- Holds one end of a steel dust strip that closes the top of a linear axis.
- The strip is 88 mm wide and 0.1 thick. It lies flat on an aluminium shelf 13 mm deep along the strip, and has two 2.9 mm holes on the shelf's mid-line, 33.5 either side of the middle.
- The shelf has M2.5 threads under those holes.
- At one end of the axis a wall rises directly behind the shelf.
- There a slider's plastic cover also passes over the clamp. Its opening is 94 wide and reaches 2.9 above the strip's top.
- The strip is tugged lengthwise whenever a slider starts, and must not pucker at its edges.
- Sawdust falls on it; it is in plain view.
- 1,000 a year.

The cover's opening decides the thickness. A flat bar of 2 mm leaves 0.9 mm under the passing cover, provided that nothing stands on top of it. So the two M2.5 screws are countersunk: their heads take 1.55 mm of the 2.

The bar is 93 long, which covers the strip's full 88 and presses its edges as well as its middle. That leaves 0.5 mm to the opening on each side. At 12.5 wide it fills the 13 mm shelf without touching the wall behind. The corners are rounded by 1 mm.

It is cut by laser from stainless 304 sheet, which needs no coating in a place that is wiped clean. The holes are then drilled and countersunk in a jig, and tumbling takes off the burrs.

CAD program (build123d, mm):

```python
"""Strip clamp."""

from build123d import *

CLEARANCE = {2.5: 2.9, 3: 3.4, 4: 4.5, 5: 5.5, 6: 6.6}
COUNTERSINK = 2.24  # head of ISO 10642, in diameters
LEAD_IN = 0.5
CAP_T = 13
STRIP_CLAMP_W, STRIP_CLAMP_T, STRIP_SCREW_Y = 93, 2, 33.5
UNDER = (Align.CENTER, Align.CENTER, Align.MAX)
SIDES = (-1, 1)


def hole(d, depth):
    Cylinder(d / 2, depth, align=UNDER, mode=Mode.SUBTRACT)


def countersunk(m, depth):
    hole(CLEARANCE[m], depth)
    Cone(m / 2, COUNTERSINK * m / 2, (COUNTERSINK - 1) * m / 2, align=UNDER, mode=Mode.SUBTRACT)


def strip_clamp_outline():
    with BuildSketch() as outline:
        RectangleRounded(CAP_T - LEAD_IN, STRIP_CLAMP_W, 1)
    return outline.sketch


with BuildPart() as clamp:
    extrude(strip_clamp_outline(), amount=STRIP_CLAMP_T)
    with Locations(*[(0, side * STRIP_SCREW_Y, STRIP_CLAMP_T) for side in SIDES]):
        countersunk(2.5, STRIP_CLAMP_T)

result = clamp.part
```
